At the front of a drone's spray lance, a brass nozzle head must be turned upright once the lance is fitted, then locked there without a leak at 280 bar. This part joins the two. The lance is a stainless tube of 14 mm with a 1.5 mm wall. Measured from the head's rear face, the head is tapped M14 x 1.5 to a depth of 9.5 mm, and has a smooth 10 mm bore from 13.3 to 18.5 mm deep. A locknut, M14 x 1.5 and 4 mm thick, goes behind the head. The jet's recoil, taken as 140 N, acts 23 mm off the lance's line. It flows 15 L/min, and 150 are made a year.

The head may have to stop anywhere within one turn, which moves it by up to 1.5 mm along the thread. A seal on a face would open, so the seal is on a plain nose that slides in the 10 mm bore. The nose is 9.96 mm across, with a groove of 7.6 mm for an O-ring of 1.5 mm cord. From its middle setting the head can go 1.0 mm further on or 0.7 mm back with the ring still in its bore. That is 1.7 mm, more than one pitch.

Behind the nose come the M14 x 1.5 thread for head and locknut, a short relief, and a 17 mm hexagon to hold while the nut is tightened. The tube fits a 14.08 mm socket, 12 mm deep, and is welded in. So the part is stainless 304, turned from hexagon bar.

The bore is 4.5 mm, which leaves 1.55 mm of wall under the groove. Recoil bends the relief with 140 x 23 = 3,200 N mm, or about 20 MPa.

CAD program (build123d, mm):

```python
"""Lance tip. Z = 0 is the hexagon's front face, and the nose points to -Z. In the middle setting the head's rear face is at Z = -6.5."""

from build123d import *

PORT_L = 9
PORT_RELIEF = 2.5
STUD = [(6, -PORT_L), (7, 1 - PORT_L), (7, -PORT_RELIEF), (5.9, -PORT_RELIEF), (5.9, 0)]
LANCE_END_HEX, LANCE_END_L, LANCE_END_SEAT = 17, 16, 4
LANCE_END_OUT = [*STUD, (8.3, 0), (10, 1), (10, LANCE_END_L - 2), (8.3, LANCE_END_L)]
LANCE_END_IN = [(3, -PORT_L), (3, LANCE_END_SEAT), (7.04, LANCE_END_SEAT), (7.04, LANCE_END_L)]
TIP_NOSE = (10, -24)
TIP_GROOVE = (3.8, -22.5, -20.5)
TIP_THREAD = -13.5
LANCE_TIP_OUT = [(4.5, TIP_NOSE[1]), (TIP_NOSE[0] / 2 - 0.02, TIP_NOSE[1] + 0.5), (TIP_NOSE[0] / 2 - 0.02, TIP_THREAD), (6, TIP_THREAD), (7, TIP_THREAD + 1), *LANCE_END_OUT[2:]]
LANCE_TIP_IN = [(2.25, TIP_NOSE[1]), (2.25, LANCE_END_SEAT), *LANCE_END_IN[2:]]


def outline(points, plane=Plane.XY, r=0):
    with BuildSketch(plane) as sketch:
        with BuildLine():
            Polyline(*points, close=True)
        make_face()
        if r:
            fillet(sketch.vertices(), r)
    return sketch.sketch


def half_section(outside, inside=None, axis="Z"):
    """The face between two profiles of (radius, place along the axis), to be revolved."""
    points = [*outside, *(inside or [(0, outside[0][1]), (0, outside[-1][1])])[::-1]]
    plane = {"X": Plane.YX, "Y": Plane.XY, "Z": Plane.XZ}[axis]
    return outline([p for p, q in zip(points, points[1:] + points[:1]) if p != q], plane)


def groove_section(root, rim, start, end, axis="Z"):
    return half_section([(rim, start), (rim, end)], [(root, start), (root, end)], axis)


def hexagon_fitting(flats, outside, inside):
    with BuildPart() as part:
        with BuildSketch():
            RegularPolygon(flats / 2, 6, major_radius=False)
        extrude(amount=60, both=True)
        revolve(half_section(outside, inside), Axis.Z, mode=Mode.INTERSECT)
    return part.part


with BuildPart() as part:
    add(hexagon_fitting(LANCE_END_HEX, LANCE_TIP_OUT, LANCE_TIP_IN))
    revolve(groove_section(TIP_GROOVE[0], TIP_NOSE[0] / 2, *TIP_GROOVE[1:]), Axis.Z, mode=Mode.SUBTRACT)

result = part.part
```
